- Closes the lower end of a gripper's air cylinder and lets the piston rod through.
- Datum: the shoulder at the bottom of the 63 mm bore, measured upward. Below it the bore narrows to 55 mm.
- The piston stops 18 mm above the shoulder. An air port enters at 21 mm.
- The rod is hard chromed steel, 16 mm across, with a 30 mm stroke at 60 mm/s. It reaches some 1.2 m down and carries little side load.
- 6 bar above, open air below. The piston lands with up to 1,870 N.
- It goes in from above, once, and is never taken out.
- 3,000 a year.

Both loads, air and piston, push the floor onto the shoulder. Only the rod seal's friction pulls the other way, so it needs no thread or ring. It is a plug of 62.96 mm, bonded into the bore with retaining compound. The 0.04 mm of clearance suits the compound, which also seals the outside.

The plug is 18 mm long and forms the piston's lower stop. On the pressure side a seat of 24 mm, 7 mm deep, holds a 16 × 24 × 6 mm rod seal, which lies 1 mm below the face so that the piston can't strike it. The other 11 mm are bored to 16.08 mm and guide the rod.

Because the rod slides in that bore, the plug is brass, and no bush is needed. It is turned and bored from bar, with seal seat and guide on one axis.

The part in CadQuery (millimetres):

```python
"""Cylinder floor.

Z = 0 is the upper face, on the pressure side, and Z runs down: the bore's shoulder, the brief's datum, lies at Z = 18.
"""

import cadquery as cq

LEAD_IN = 0.5
PLAY = 0.04
HEAD_PLAY = 0.08
AIR_BORE = 63
PUSH_ROD_D = 16
ROD_SEAL = (24, PUSH_ROD_D, 6)

length = 18
seal_depth = ROD_SEAL[2] + 1

seal_seat = cq.Workplane("XY").circle(ROD_SEAL[0] / 2).extrude(seal_depth)

piece = (
    cq.Workplane("XY")
    .circle((AIR_BORE - PLAY) / 2)
    .circle((PUSH_ROD_D + HEAD_PLAY) / 2)
    .extrude(length)
    .cut(seal_seat)
)

# a lead-in on each free edge: all but the inner corner at the bottom of the seal's seat
result = (
    piece.edges("%CIRCLE")
    .filter(lambda e: abs(e.Center().z - seal_depth) > 0.01 or e.radius() < ROD_SEAL[0] / 2 - 0.01)
    .chamfer(LEAD_IN)
)
```
